- Carries the shelf on which coil strip enters a stamping die.
- Datum: top of the die's lower shoe, on the strip's centre line.
- Shelf: 430 mm wide and 12 mm thick, its underside 33 mm above the datum. Two M10 screws at y = ±60 come down through the shelf into the shoe.
- Two sprung ramps at y = ±170 have feet 30 mm along the feed, 26 mm wide and 18 mm high, with upright corners of 6.5 mm radius. Springs in holes in the shoe push them up from below. They stop against the shelf's underside and must sink 15 mm.
- Room along the feed: 50 mm, between the shoe's end and the first die plates. Stop blocks begin at y = ±218.
- Light load from strip and shelf; oil everywhere.
- Quantity: 10 a year.

The riser sets one height and houses two moving feet, under little load. A single S235 block does both and is milled and then ground to 33 mm. Separate posts would have to be matched in height.

It is 430 mm wide, like the shelf, and clears the stop blocks by 3 mm. Along the feed it is 40 mm, which fits the 50 mm of room and leaves 4.9 mm of wall at each side of the ramp pockets.

The pockets go right through, 30.2 x 26.2 mm, so each foot has 0.1 mm a side and is kept upright. With a foot 18 mm high in a 33 mm block, exactly 15 mm of travel remains. The pockets' corners are round for the cutter.

Two 11 mm holes let the shelf's M10 screws pass, so the same screws clamp shelf and riser. The outer edges of both ground faces are chamfered 1 mm.

The part in CadQuery (millimetres):

```python
"""Entry riser."""

import cadquery as cq

LIFTER_PLAY = 0.1
EDGE = 1
BASE_T = 25
PARALLEL_H = 100
SHOE_T = 50
DIE_BACK_T, DIE_T = 20, 25
SHOE_Z = BASE_T + PARALLEL_H
DIE_BACK_Z = SHOE_Z + SHOE_T
DIE_Z = DIE_BACK_Z + DIE_BACK_T
FACE_Z = DIE_Z + DIE_T
CLEAR = {4: 4.8, 6: 7, 8: 9, 10: 11, 12: 13.5}
COLLAR = 3
CORNER = 3.5
RISER_L = 40
ENTRY_W = 430
SHELF_T = 12
SHELF_Z = FACE_Z - SHELF_T
RISER_H = SHELF_Z - DIE_BACK_Z
RAMP_L = 30
RAMP_W = 20
RAMP_Y = 170


def rows(xs, *ys):
    """Places at each x, at each y on both sides of the strip's centre line."""
    return [(x, side * y) for x in xs for y in ys for side in ((-1, 1) if y else (1,))]


RISER_SCREWS = rows([0], 60)
RAMP_FOOT = (RAMP_L - 2 * COLLAR, RAMP_W)


def pocket(length, width, by, radius=CORNER):
    """A rounded rectangle made larger all round by a margin."""
    return cq.Sketch().rect(length + 2 * by, width + 2 * by).vertices().fillet(radius + by)


def slab(length, width, thickness):
    return (
        cq.Workplane("XY")
        .box(length, width, thickness, centered=(True, True, False))
        .edges("#Z")
        .chamfer(EDGE)
    )


riser = (
    slab(RISER_L, ENTRY_W, RISER_H)
    .pushPoints(RISER_SCREWS)
    .circle(CLEAR[10] / 2)
    .cutBlind(RISER_H)
    .pushPoints(rows([0], RAMP_Y))
    .placeSketch(pocket(*RAMP_FOOT, COLLAR + LIFTER_PLAY))
    .cutBlind(RISER_H)
)

result = riser
```
